- Layer between a flat 600 W heater and the steel plate that is drawn up against it. It keeps heat out of the case below and presses the heater evenly upward; the foil burns out over any air gap.
- Heater and steel plate are both 120 mm across. The foil runs at about 500 °C.
- Measured from the common axis, with angles from +x, these pass through:
  - five M4 clamp studs, one central and four at 52 mm radius, at 45, 135, 225 and 315°;
  - three more studs at 52 mm radius, at 30, 150 and 270°, over which 9 mm washers are fitted later, from below;
  - two sensor heads, 5.5 mm hexagons, at x = 44, y = ±5;
  - a ceramic bush's head at x = -44, 12 mm in x and 22 mm in y, with round ends, made as high as this layer.
- Room: 130 mm across, 3.2 mm thick.
- 10,000 a year.

Two things are asked of one thin layer: stop heat, and give a little under pressure so the heater lies tight everywhere. Ceramic fibre board in a microporous grade does both and stands 500 °C.

- **Thickness.** At 3 mm and 0.025 W/mK, each 100 K across the pad lets through 0.0113 × 0.025 × 100 / 0.003 = 9 W of the 600 W. The room allows hardly more.
- **Outline.** 120 mm backs the heater right to its edge.
- **Clamp studs.** Five 5 mm holes give 0.5 mm round each M4 stud.
- **Other studs.** Three 10 mm holes let the 9 mm washers through after the pad is in. They leave 3 mm of board at the rim, the narrowest web.
- **Slots.** One of 9 x 19 mm clears both sensor heads. One of 13 x 23 mm leaves 0.5 mm round the bush's head.

The pad is flat, so it is cut from board by laser, holes first while the sheet still holds it.

The model, in build123d:

```python
"""Insulating pad."""

from math import cos, radians, sin
from build123d import *

CUT = Mode.SUBTRACT


def polar(r, angle):
    return r * cos(radians(angle)), r * sin(radians(angle))


STACK_D = 120
PAD_T = 3
WASHER_D = 9
STUD_R = 52
STUD_HOLE = 5
STUDS = [polar(STUD_R, angle) for angle in (30, 150, 270)]  # these take the 9 mm washers
CLAMPS = [(0, 0)] + [polar(STUD_R, angle) for angle in range(45, 360, 90)]  # these draw the steel plate up against the pad
FEED_R = 44
FEED_PITCH = 10
FEED_SLOT = 9
BUSH_W = 8
LEADS, SENSORS = ([(x, side * FEED_PITCH / 2) for side in (1, -1)] for x in (-FEED_R, FEED_R))
STACK_HOLES, SENSOR_SLOT = [(STUD_HOLE, CLAMPS), (WASHER_D + 1, STUDS)], (FEED_SLOT, SENSORS)
PAD = PAD_T, STACK_HOLES, [SENSOR_SLOT, (BUSH_W + 5, LEADS)]


def layer(thickness, holes, slots):
    """A disc of the heater stack."""
    with BuildPart() as disc:
        with BuildSketch():
            Circle(STACK_D / 2)
            for d, places in holes:
                with Locations(*places):
                    Circle(d / 2, mode=CUT)
            for width, ends in slots:
                SlotArc(Edge.make_line(*ends), width, mode=CUT)
        extrude(amount=thickness)
    return disc.part


result = layer(*PAD)
```
